Close the open ends of a drone's landing skids against mud and water. The skid is an aluminium tube, 20 mm outside and 18.4 mm inside, cut square. A foam shoe is pushed over the end afterwards, so nothing may stand out beyond the tube's diameter. The plug sees knocks against stones, sunlight and wet grass, and must stay in by itself. Four go on each aircraft, which makes 800 a year.

EPDM stands sunlight and water, and its stretch can do the holding. The spigot is 19 mm across in an 18.4 mm bore, so it is squeezed by 0.6 mm and needs no glue.

To let it squeeze, I make the spigot hollow, with a wall that thins from 2.8 mm at the head to 1.7 mm at the open end. It reaches 8 mm into the tube, and its last 1.5 mm taper to 17.4 mm so that it starts easily.

The head is 3 mm thick and covers the tube's cut edge. It is 20 mm across at the tube and 19 mm at its face, so the foam shoe slides over it without catching.

The plug is pressed from a weighed charge of rubber. The hollow widens toward its mouth, which lets the core draw out.

The part in FreeCAD (millimetres):

```python
"""Skid plug."""

import FreeCAD as App
import Part
from FreeCAD import Vector

SKID_D = 20
SKID_WALL = 0.8
PLUG_THICK, PLUG_SPIGOT = 3, 8


def lathe_part(*profile):
    """A round piece from its half section: radius, height."""
    points = [Vector(x, 0, z) for x, z in profile]
    section = Part.Face(Part.makePolygon(points + points[:1]))
    return section.revolve(Vector(0, 0, 0), Vector(0, 0, 1), 360)


r = SKID_D / 2 - SKID_WALL + 0.3

result = lathe_part((0, -PLUG_THICK), (SKID_D / 2 - 0.5, -PLUG_THICK), (SKID_D / 2, 0), (r, 0), (r, PLUG_SPIGOT - 1.5), (r - 0.8, PLUG_SPIGOT),
                    (r - 2.5, PLUG_SPIGOT), (r - 2.8, 0), (0, 0))
Part.show(result)
```
